- Cover for the open top of a drone's electronics box, above the flight controller and its live leads.
- Datum: the box's centre. The box is 100 mm long and 88 mm wide, with a post in each corner.
- Four M3 socket-head screws pass down through the posts at ±45.5 mm along and ±39.5 mm across. They clamp lid and box to the frame together.
- A fuse block stands 58 mm ahead of the centre and a battery 68 mm behind it.
- A fairing with an opening about 91 mm wide lifts off over the lid.
- Dry outdoor use. Two are wanted a year.

A loose lead may touch this cover, so it should not conduct. Phenolic laminate insulates, and it stays stiff under four clamped screw heads at only 1.6 mm thick.

The lid is flat, so a router cuts outline and holes from sheet in one set-up. It measures 104 × 90 mm. That laps the box by 2 mm at each end and 1 mm at each side, and still passes through the fairing's opening with about half a millimetre a side. The ends stop 6 mm short of the fuse block and 16 mm short of the battery.

Corners are rounded to 5 mm so that they don't catch the fairing. Four 3.4 mm holes take the screws.

The part in CadQuery (millimetres):

```python
"""Cage lid. The box's centre is at x = -8, y = 0, and ahead is toward -x; z = 0 is the lid's underside."""

import cadquery as cq

lid_thickness = 1.6
tower_half = 44
tower_post = 9
cage_from = -58
cage_to = 42
m3_clear = 3.4
SIDES = (1, -1)


def both(points):
    """Points of one side, and their mirror images."""
    return [(x, s * y) for x, y in points for s in SIDES]


post_y = tower_half - tower_post / 2
cage_posts = both([(cage_from + tower_post / 2, post_y), (cage_to - tower_post / 2, post_y)])

lid = (
    cq.Workplane("XY")
    .center((cage_from + cage_to) / 2, 0)
    .rect(cage_to - cage_from + 4, 2 * tower_half + 2)
    .extrude(lid_thickness)
    .edges("|Z")
    .fillet(5)
)
holes = cq.Workplane("XY").pushPoints(cage_posts).circle(m3_clear / 2).extrude(lid_thickness)

result = lid.cut(holes)
```
